6.2 million of these a year: the links of a toy tank's tracks, all alike, 62 to a loop.

- A child joins them by hand and can open the loop at any link.
- Pulled taut, the loop is 399.9 mm long, so 6.45 mm from hinge to hinge.
- Wheels are pairs of discs, 24 mm across and 3.8 mm wide, with 8.0 mm between their inner faces. The track lies on the rims; the hinges run between the discs.
- Round a wheel each hinge folds by about 35°.
- Skirt and hull leave 12 mm on each side of the track's middle.
- Leaning on the tank presses up to 20 N from one disc through the track to the floor.
- It runs dry, on floors and carpet.

The link is one moulded piece, because a separate hinge pin would double the number of parts. One end has a crossbar 1.6 mm across, the other two jaws with a 1.8 mm bore. Their 1.3 mm mouths face the wheels, so a pull along the track does not open them, while a push from outside snaps them on.

Cheeks carry the crossbar inside the next link's jaws, with 0.15 mm of play a side. The whole chain is 7.6 mm wide and has 0.2 mm a side between the discs.

The tread is 20.4 mm wide, so it covers both discs, and 5.2 mm long, which leaves 1.25 mm to the next one. At 1.2 mm thick it is simply squeezed between disc and floor. Five 2.8 mm holes take out 29% of its plastic, which counts at this volume.

Acetal runs dry at this low speed and lets the jaws spread. Two side cores form the jaws and the ends of the bar.

The model, in OpenSCAD:

```openscad
// Tread link. A perforated tread on two cheeks that carry the crossbar, and two jaws that snap over the next link's crossbar.

$fn = 96;
eps = 0.01;

LINK_PITCH = 6.45;
TREAD_W = 20.4;
TREAD_L = 5.2;
TREAD_T = 1.2;
TREAD_HOLES = 5;
TREAD_HOLE_D = 2.8;
TREAD_HOLE_PITCH = 4.0;
TREAD_Z = 1.9;  // crossbar to the tread's underside
CROSSBAR_D = 1.6;
CHAIN_W = 7.6;
CHEEK_R = 1.4;
CHEEK_T = 1.0;
JAW_R = 1.75;
JAW_T = 1.1;
JAW_BORE = 1.8;
JAW_MOUTH = 1.3;
JAW_X = LINK_PITCH - (JAW_BORE - CROSSBAR_D) / 2;  // the next crossbar lies against the front of the jaws
LINK_SIDE_PLAY = 0.15;

tread_x = CROSSBAR_D / 2 + TREAD_L / 2;
jaw_y = CHAIN_W / 2 - JAW_T;
cheek_y = jaw_y - LINK_SIDE_PLAY - CHEEK_T;

module cheek() {
    translate([0, -cheek_y, 0])
        rotate([90, 0, 0])
            linear_extrude(CHEEK_T) {
                circle(CHEEK_R);
                polygon([
                    [0, -CHEEK_R],
                    [CHEEK_R, -CHEEK_R],
                    [tread_x, TREAD_Z],
                    [tread_x, TREAD_Z + eps],  // rooted in the tread
                    [CROSSBAR_D / 2 + eps, TREAD_Z + eps],
                    [CROSSBAR_D / 2, TREAD_Z],
                    [0, CHEEK_R]
                ]);
            }
}

module jaw() {
    translate([0, -jaw_y, 0])
        rotate([90, 0, 0])
            linear_extrude(JAW_T)
                difference() {
                    union() {
                        polygon([
                            [JAW_X - JAW_R - CHEEK_R, TREAD_Z],
                            [JAW_X - JAW_R, 0],
                            [JAW_X, 0],
                            [tread_x + TREAD_L / 2, TREAD_Z],
                            [tread_x + TREAD_L / 2 - eps, TREAD_Z + eps],  // rooted in the tread
                            [JAW_X - JAW_R - CHEEK_R, TREAD_Z + eps]
                        ]);
                        translate([JAW_X, 0]) circle(JAW_R);
                    }
                    translate([JAW_X, 0]) circle(d = JAW_BORE);
                    translate([JAW_X - JAW_MOUTH / 2, -JAW_R - eps])
                        square([JAW_MOUTH, JAW_R + eps]);
                }
}

module tread_holes() {
    for (i = [0 : TREAD_HOLES - 1])
        translate([0, (i - (TREAD_HOLES - 1) / 2) * TREAD_HOLE_PITCH])
            circle(d = TREAD_HOLE_D);
}

module tread() {
    translate([tread_x, 0, TREAD_Z])
        linear_extrude(TREAD_T)
            difference() {
                square([TREAD_L, TREAD_W], center = true);
                tread_holes();
            }
}

union() {
    for (side = [0, 1])
        mirror([0, side, 0])
            cheek();

    // the jaws end at the tread's underside where a hole lies over them
    difference() {
        for (side = [0, 1])
            mirror([0, side, 0])
                jaw();
        translate([tread_x, 0, TREAD_Z])
            linear_extrude(TREAD_T)
                tread_holes();
    }

    rotate([90, 0, 0])
        cylinder(d = CROSSBAR_D, h = CHAIN_W, center = true);
    tread();
}
```
